Round a mobile robot's base floats a flat ring of 3 mm aluminium that carries its bumper. Four guides on the base plate bear the ring, let it slide and end its stroke.

- Datum: the base plate's top face, on a tapped M4 hole that takes the guide's only screw.
- The ring's underside runs 8 up.
- At each guide it has a slot 50 long, and 10.6 wide at the rear pair but 28 wide at the front pair. One design must serve both.
- It must slide 20 each way along the slot, and 9 sideways at the front.
- A flat cap, held by the same screw, keeps the ring down with 0.6 of play.
- Light springs return the ring, so it must slide easily, without grease.
- At the stroke's end the drive pushes with up to 200 N.
- 240 a year.

The ring needs a slippery table and a firm peg, and one turned piece of acetal gives both. It runs dry on aluminium.

The table is 40 across and 8 high. That width is for the front slots: their edges lie 14 from the middle, so the ring still rests on about 5.5 of table each side, and when it sways one side stays well supported.

The peg is 10 across. In the 50 slot that gives (50 - 10) / 2 = 20 of stroke, and in the 28 slot 9 sideways. It rises to 11.6, which is the table, the ring and 0.6, so the cap clamps on the peg and never on the ring.

A 4.5 bore takes the screw. At the stop, 200 N on one peg shears it with 3 MPa. The front slot's round end has a radius of 14, so there the peg touches only on a strip about 0.9 wide and 3 high, and the pressure peaks at about 90 MPa. Under such a line contact acetal yields from about 1.8 x 65 = 117 MPa, so the peg holds.

The model, in CadQuery:

```python
"""Bumper post."""

import cadquery as cq

WALL = 3  # the ring's thickness
CLEAR = {3: 3.4, 4: 4.5, 5: 5.5, 6: 6.6}
BASE_Z = 27
BASE_T = 4
BASE_TOP = BASE_Z + BASE_T
FLOAT_Z = 39
GUIDE_POST = 10
GUIDE_FOOT = 40
GUIDE_PLAY = 0.6


def turned(profile):
    """A turned piece, from the corners (diameter, z) of its half section."""
    return (
        cq.Workplane("XZ")
        .polyline([(d / 2, z) for d, z in profile])
        .close()
        .revolve(360, (0, 0), (0, 1))
    )


EDGE = 0.5
GUIDE_H = FLOAT_Z - BASE_TOP + WALL + GUIDE_PLAY

foot = FLOAT_Z - BASE_TOP
post = turned([(CLEAR[4], 0), (GUIDE_FOOT, 0), (GUIDE_FOOT, foot - EDGE), (GUIDE_FOOT - 2 * EDGE, foot), (GUIDE_POST, foot),
               (GUIDE_POST, GUIDE_H - EDGE), (GUIDE_POST - 2 * EDGE, GUIDE_H), (CLEAR[4], GUIDE_H)])

result = post
```
